- Two of these park a pull bar at the front of a machine's top beam.
- Datum: the top front edge of the beam, which is 50 mm wide, flat on top and made of steel. The hooks are welded to its top.
- Parked bar: 25 mm round, lying across, with its axis level with the beam's top and 37 mm ahead of it.
- A lug 44 mm wide stands up from the middle of the bar, with a chain on it. The hooks must keep clear of it.
- The user lifts the bar out by hand, upwards and forwards, and drops it back without looking.
- Load: 150 N down on each hook.
- 4,000 a year, for indoor use.

An open V catches a bar that is put back carelessly, and bent rod makes one without tooling for a casting. I use 8 mm mild steel rod, bent twice, welded and powder-coated.

The load hangs 39 mm from the beam's edge, measured along the rod: 150 x 39.4 / 50.3 = 117 MPa. It would yield at about 300 N, so the hook parks a bar and no more.

Seen along the bar, the arms rise at 45 degrees behind it and steeply in front of it; the rod itself is bent to 43 degrees there, as the hook stands askew. The bend between them has a 10 mm inside radius, less than the bar's 12.5 mm, so the bar rests on both arms and can't roll.

The foot is a straight length that lies on the beam. It is set at 20 degrees to the beam, so that the hooks spread to 37 mm each side of the middle and clear the lug. Hooks straight along the beam would stand only some 21 mm out, and would catch the lug when the bar is put back with it turned forwards.

The model, in CadQuery:

```python
"""Bar hook, drawn in its own upright plane, which stands at 20 degrees to the beam.

The origin is on the parked bar's axis, 37 mm to one side of the bar's middle; x runs back along the foot, and z up.
The beam's top front edge crosses this plane at x = 39.4, z = 0.
"""

from math import cos, radians, sin, tan
import cadquery as cq

BEAM_H = 70
BAR = 25
ROD = 8
BEAM_Z = 1990
TOP = BEAM_Z + BEAM_H
HOOK_SPLAY = 20
LAT_BAR = cq.Vector(-372, 0, 2060)


def way(heading):
    return cq.Vector(cos(radians(heading)), 0, sin(radians(heading)))


def bent(corners, radii, d):
    path = cq.Workplane("XZ").moveTo(corners[0].x, corners[0].z)
    for before, corner, after, radius in zip(corners, corners[1:], corners[2:], radii):
        back = (before - corner).normalized()
        ahead = (after - corner).normalized()
        setback = radius / tan(back.getAngle(ahead) / 2)
        start = corner + back * setback
        end = corner + ahead * setback
        path = path.lineTo(start.x, start.z).tangentArcPoint((end.x, end.z), relative=False)
    path = path.lineTo(corners[-1].x, corners[-1].z).wire()

    profile = cq.Plane(origin=corners[0], xDir=(0, 1, 0), normal=corners[1] - corners[0])
    return cq.Workplane(profile).circle(d / 2).sweep(path)


HOOK_R = (BAR + ROD) / 2
HOOK_ROOT, HOOK_TIP = 45, 115
HOOK_VEE = way((HOOK_ROOT + HOOK_TIP) / 2) * (-HOOK_R / sin(radians(HOOK_TIP - HOOK_ROOT) / 2))
HOOK_KNEE = HOOK_VEE + way(HOOK_ROOT) * ((TOP + ROD / 2 - LAT_BAR.z - HOOK_VEE.z) / sin(radians(HOOK_ROOT)))
BAR_HOOK = [
    cq.Vector(c.x / cos(radians(HOOK_SPLAY)), 0, c.z)
    for c in (HOOK_KNEE + cq.Vector(45, 0, 0), HOOK_KNEE, HOOK_VEE, HOOK_VEE + way(HOOK_TIP) * 50)
], [12, 14]

result = bent(*BAR_HOOK, ROD)
```
